A microcentrifuge's rotor spins in a chamber that must hold back broken pieces and spilt liquid. Origin: rotor axis, level with the deck's upper face; z up.

- Deck: 152 mm round opening. The chamber hangs in it, sealed on the upper face. At the rear a hinge nut comes within 79.7 mm of the axis, just above the deck.
- Rotor: underside at z = -69.5; tube tips circle at 58.5 mm radius. It sways a little on rubber mounts.
- Motor: body ends at z = -82. Its nose passes through the floor inside a rubber boot, which needs a 44 mm hole and rises to z = -71.
- Two clips hold the floor from below at z = -76, on studs at 52 mm radius.
- The motor runs on mains and the deck is plastic, so a metal chamber must be earthed: the earth wire goes to a third stud under the floor, also at 52 mm radius.
- A thrown 2.8 g tube hits at 40 m/s; rotor fragments carry more.
- 30 ml of liquid must stay in.
- Wiped with detergent or 70% ethanol.
- 5 g in the carton.
- 1,500 a year, with little money for tools.

A loose tube brings 0.5 × 0.0028 × 40² = 2.24 J, and a piece of rotor more, so the wall is metal: 1.5 mm stainless steel, which also stands wet cleaning. Whether it holds a rotor fragment has to be tested. Spinning needs only a former, which suits the small tool budget.

Inside it is 146 mm across, 14.5 mm beyond the tube tips. Outside, the wall has 1.5 mm to the deck's opening. The flange is 158 mm across: it laps the deck by 3 mm and stops 0.7 mm short of the hinge nut.

The floor lies 5 mm under the rotor and 6 mm above the motor. The boot's top is then 3.5 mm above it. Over about 139 cm², less 4 ml for the boot itself, some 45 ml can stand there.

The inside corner has a 12 mm radius, which spins easily and wipes clean. The floor stays flat out to 61 mm radius, so the clip studs and the earth stud sit on flat metal.

CAD program (build123d, mm):

```python
"""Bowl."""

from build123d import *

BOWL_R, BOWL_T, BOWL_DEEP, BOWL_CORNER, FLANGE_R, FLANGE_BEND = 73, 1.5, 76, 12, 79, 2
BOWL_HOLE = 44

top, wall = BOWL_DEEP + BOWL_T, BOWL_R + BOWL_T
bends = {(BOWL_R, BOWL_T): BOWL_CORNER, (wall, 0): BOWL_CORNER + BOWL_T, (wall, BOWL_DEEP): FLANGE_BEND, (BOWL_R, top): FLANGE_BEND + BOWL_T}
with BuildPart() as bowl:
    with BuildSketch(Plane.XZ) as section:
        Polygon((BOWL_HOLE / 2, 0), (wall, 0), (wall, BOWL_DEEP), (FLANGE_R, BOWL_DEEP), (FLANGE_R, top), (BOWL_R, top), (BOWL_R, BOWL_T), (BOWL_HOLE / 2, BOWL_T), align=None)
        for corner, radius in bends.items():
            fillet(section.vertices().sort_by_distance(corner)[0], radius)
    revolve()

result = bowl.part
```
